A rod of 15.94 mm diameter slides 25 mm and turns 270 degrees through the mouth of a pneumatic unit's cap. We need the ring that keeps workshop dust out of that mouth. It holds no air pressure.

Measured inward from the cap's front rim, the seat is a 26 mm bore, 6 mm deep, ending at a shoulder that is open to 23 mm. A groove of 27.4 mm diameter runs from 4 to 6 mm deep. A small notch in the rim lets a screwdriver in to pry the ring out. Nothing may stand proud of the rim. Temperatures run from -10 to 60 °C. Quantity: 1,200 a year.

It must grip its seat, come out when pried and follow the rod, so one elastic piece does all three: injection-moulded TPU. The ring is 6 mm long and fills the seat from rim to shoulder. A bead of 27.2 mm squeezes through the 26 mm bore, 0.6 mm a side, and snaps into the groove.

The lip is 15.6 mm across, so it presses on the rod by 0.17 mm a side. Its edge lies 1.2 mm behind the rim and faces outward, to scrape dust off as the rod draws in. A trough 2.4 mm deep between lip and body lets the lip bend without pushing on the seat. Behind the lip the bore opens to 19.5 mm, so only the edge touches the rod.

The model, in CadQuery:

```python
"""Wiper."""

import cadquery as cq

WIPER_D, WIPER_L = 26, 6
BEAD_D = 27.4
BEAD_L = 2
ROD_D = 16

WIPER = [(WIPER_D - 0.05, 0), (WIPER_D + 0.1, WIPER_L - BEAD_L + 0.1), (BEAD_D - 0.2, WIPER_L - BEAD_L + 0.1), (BEAD_D - 0.3, WIPER_L - 1.2),
         (WIPER_D - 0.4, WIPER_L), (19.5, WIPER_L), (ROD_D - 0.4, 1.7), (ROD_D - 0.4, 1.2), (16.8, 1.2), (18.8, 2.4), (20.6, 2.4), (20.8, 0)]

result = (
    cq.Workplane("XZ")
    .polyline([(d / 2, z) for d, z in WIPER])
    .close()
    .revolve(360, (0, 0, 0), (0, 1, 0))
)
```
